Boxes and packs slide on and off a hospital robot's two plastic shelves all day. Each shelf needs a plate that takes the wear and spreads the load. One design must serve both.

Measured from the centre of the shelf's floor, in millimetres:
- flat floor of the smaller shelf: 620 × 364, corners R14;
- supports under the floor: bars 25 wide along the short direction, at ±95 and ±285 across;
- threads for M4 button-head screws: ±266.5 across, ±120 along;
- four 15 mm holes in the floor, at ±165 across and ±150 along, must be covered.

Load: 50 kg, spread. Cleaning: disinfectant, daily. It comes off for service, so it should be light enough for one hand. 400 a year.

Stainless 304 sheet stands the disinfectant and the scraping. The plate is flat, so a laser cuts outline and holes in one go and no tool is needed.

At 616 × 360 with R12 corners it stays 2 mm clear of the smaller shelf's rounded edge all round. It also reaches past the 15 mm holes, whose far edges are 157.5 from the centre.

Thickness follows from the bars, 190 apart. A spread 500 N is 0.00225 MPa. Over that span it bends a strip with 0.00225 × 190² / 8 = 10 N mm per mm of width, which at 1.5 mm thick makes 27 MPa. The plate weighs about 2.6 kg.

Four 4.5 mm holes match the threads. The plate is symmetrical, so it fits either way round and either face up.

The laser leaves sharp edges that could cut, and hands wipe over them daily and lift the plate by them. So all edges, of outline and holes, are broken by 0.3 mm on both faces after cutting. That leaves 0.9 mm of the plate's thickness straight at the edge.

The model, in CadQuery:

```python
"""Tray liner."""

import cadquery as cq

TUBE = 25
LINER_W, LINER_L, LINER_R, LINER_T = 616, 360, 12, 1.5
EDGE_BREAK = 0.3  # on both faces, for the hands that wipe and lift the plate
RACK_CROSS_XS = (-285, -95, 95, 285)
LINER_SCREW_Y = 120
LINER_NUT_W = 12
CLEAR = {3: 3.4, 4: 4.5, 5: 5.5, 6: 6.6, 8: 9}

LINER_HOLES = (2 * RACK_CROSS_XS[-1] - TUBE - LINER_NUT_W, 2 * LINER_SCREW_Y)

thickness = LINER_T

sheet = (
    cq.Workplane("XY")
    .box(LINER_W, LINER_L, thickness, centered=(True, True, False))
    .edges("|Z")
    .fillet(LINER_R)
    .faces(">Z")
    .workplane(origin=(0, 0, 0))
    .rarray(*LINER_HOLES, 2, 2)
    .hole(CLEAR[4])
    .faces("|Z")
    .edges()
    .chamfer(EDGE_BREAK)
)

result = sheet
```
